- Where it sits: under a stirring head, round one vertical shaft of 9.5 mm. It closes off the spindle from below and carries two tubes through which tablets and pipettes pass.
- Datum: the head's flat underside, on the shaft's axis.
- Tubes: ABS, 22 mm outside, 20 mm bore, at y = ±40. They run up through the head past a moving belt, and must not come out unless this part is unscrewed.
- M3 threads in the head at (30, 16) and (-30, -16), beginning 1.5 mm above the datum.
- Screw heads stand below the datum: three, 2.2 mm high, on a 43 mm circle; at two stations also one of 4.9 mm with a 12 mm washer, 45 mm from the axis.
- Neighbouring shafts are 140 mm away.
- Splashes and steam at 37 °C. 2,400 a year.

At 2,400 a year with sockets, wells and a sleeve in one piece, this is an injection moulding. ABS can be cemented to the ABS tubes, which makes them fixed guards: they come out only with the cover and its two screws.

The cover is a shallow cup, 114 mm across and 15 mm high, closed below. Its 12.5 mm of inner height hides all the screw heads. The floor is 2.5 mm thick and the skirt 2.2 mm.

Each socket has a 22.06 mm bore at its foot and opens slightly upward for release. The tube stands on a ledge round a 20 mm hole, so the way through has no narrower place. A sleeve of about 12 mm bore surrounds the shaft with at least 1 mm a side. The M3 screws sit in wells open from below, with a 2.5 mm floor at the top that bears directly on the head. Outer walls have 1.5° of draft.

The model, in OpenSCAD:

```openscad
// Vessel cover. It carries the sample tubes and shields the spindle.

$fn = 96;
eps = 0.01;

SAMPLE_Y = 40;
SAMPLE_BORE = 20;
SAMPLE_D = 22;
SOCKET_PLAY = 0.06;
SOCKET_WALL = 1.5;
DISC_D = 114;
DISC_H = 15;
DISC_WALL = 2.5;
DISC_BORE = 12;
DISC_SCREWS = [[30, 16], [-30, -16]];
SAMPLE_LOW = DISC_WALL - DISC_H;
CLEAR_3 = 3.4;

r = DISC_D / 2;
floor_z = SAMPLE_LOW;
lean = DISC_H * tan(1.5);
socket = (SAMPLE_D + SOCKET_PLAY) / 2;
taper = -floor_z * tan(0.6);

// Arc from the level line at height z to a wall that leans out by a degrees;
// the two lines meet at radius x.
function corner(x, z, radius, a, steps = 24) =
    [for (i = [0 : steps])
        let (t = -90 + (90 - a) * i / steps)
        [x - radius / tan(45 + a / 2) + radius * cos(t), z + radius + radius * sin(t)]];

function reversed(points) = [for (i = [len(points) - 1 : -1 : 0]) points[i]];

module disc() {
    rotate_extrude($fn = 240)
        polygon(concat(
            [[0, -DISC_H]],
            corner(r - lean, -DISC_H, 2.5, 1.5),
            [[r, 0], [r - DISC_WALL + 0.3, 0]],
            reversed(corner(r - DISC_WALL - lean + 0.3, floor_z, 1, atan(lean / -floor_z))),
            [[0, floor_z]]
        ));
}

difference() {
    union() {
        disc();

        // sleeve round the shaft
        translate([0, 0, -DISC_H])
            cylinder(h = DISC_H, r1 = DISC_BORE / 2 + 1.7 + lean, r2 = DISC_BORE / 2 + 1.7);

        // tapered sockets of the tubes, which pass tablets and pipettes
        for (y = [-SAMPLE_Y, SAMPLE_Y])
            translate([0, y, floor_z - eps])
                cylinder(h = -floor_z + eps, r1 = socket + SOCKET_WALL + 2 * taper, r2 = socket + SOCKET_WALL + taper);

        // wells for two screws
        for (p = DISC_SCREWS)
            translate([p[0], p[1], -DISC_H])
                cylinder(h = DISC_H, r1 = 5.5 + lean, r2 = 5.5);
    }

    // bore of the sleeve
    translate([0, 0, -DISC_H - eps])
        cylinder(h = DISC_H + 2 * eps, r1 = DISC_BORE / 2 - lean / 2, r2 = DISC_BORE / 2);

    // bores of the sockets
    for (y = [-SAMPLE_Y, SAMPLE_Y])
        translate([0, y, floor_z]) {
            cylinder(h = -floor_z + eps, r1 = socket, r2 = socket + taper);
            translate([0, 0, -DISC_WALL - eps])
                cylinder(h = DISC_WALL + 2 * eps, r1 = SAMPLE_BORE / 2, r2 = SAMPLE_BORE / 2 + taper);
        }

    // room for the screw heads, and the screw holes
    for (p = DISC_SCREWS)
        translate([p[0], p[1], -DISC_H - eps]) {
            cylinder(h = DISC_H - DISC_WALL + eps, r1 = 3.5 + lean, r2 = 3.5);
            cylinder(h = DISC_H + 2 * eps, d = CLEAR_3);
        }
}
```
